Operators turn a capacitor's tuning screw through this part, which carries a half-inch (12.7 mm) coupling gripping 15 mm of its length. It stands on the outer washer of a thrust bearing, the datum, which has an 8 mm bore and lies 1 mm below the surrounding housing's end. The screw's tail, 7.96 mm across, reaches 13 mm out of the bearing and has a 3 mm cross hole at 5 mm for a spring pin 12 mm long. The pin passes 3 N m from the hand and a pull from the screw, up to 130 N in use and rated at 210 N, which this part hands on to the bearing. Nothing may stand in the coupling's way. It works in cabinet air, handled often, and 500 are made each year.

A coupling's set screws mark soft metal, and hands bring moisture, so the part is stainless 303, turned from bar and polished.

The outside is 12.68 mm, which slides into a 12.7 mm coupling. At 19 mm long, with 1 mm sunk in the housing, it shows 18 mm, enough for the 15 mm grip and a 0.8 mm chamfer that leads the coupling on.

An 8 mm blind bore, 15 mm deep, takes the 13 mm tail with room at the bottom, so the flat end always rests on the bearing and not on the tail. The wall round the bore is 2.3 mm.

The 3 mm cross hole is 5 mm from the bearing. The 12 mm pin lies wholly inside the 12.68 mm diameter, so the coupling slides over it. At 3 N m, each side of the pin carries 3 / 0.00796 = 377 N.

The model, in CadQuery:

```python
"""Shaft end."""

from math import radians, tan
import cadquery as cq

RUN_PLAY = 0.04
BEARING_BORE = 8
SHAFT_D, SHAFT_L, SHAFT_CHAMFER = 12.7, 19, 0.8  # takes a 1/2 inch coupling or knob
SHAFT_FIT = SHAFT_D - RUN_PLAY / 2
SHAFT_BORE_L = 15
CROSS_AT = 5
CROSS_D = 3


def turned(points):
    """A solid of revolution about Z from (radius, height) corners."""
    return cq.Workplane("XZ").polyline(points).close().revolve(360, (0, 0, 0), (0, 1, 0))


def drill_point(d):
    return d / 2 / tan(radians(59))


def blind_hole(d, depth):
    return turned([(0, 0), (d / 2, 0), (d / 2, depth), (0, depth + drill_point(d))])


cross_hole = (
    cq.Workplane("XZ", origin=(0, 0, CROSS_AT))
    .circle(CROSS_D / 2)
    .extrude(SHAFT_D, both=True)
)

shaft = (
    cq.Workplane("XY")
    .circle(SHAFT_FIT / 2)
    .extrude(SHAFT_L)
    .faces(">Z")
    .edges()
    .chamfer(SHAFT_CHAMFER)
    .cut(blind_hole(BEARING_BORE, SHAFT_BORE_L))
    .cut(cross_hole)
)

result = shaft
```
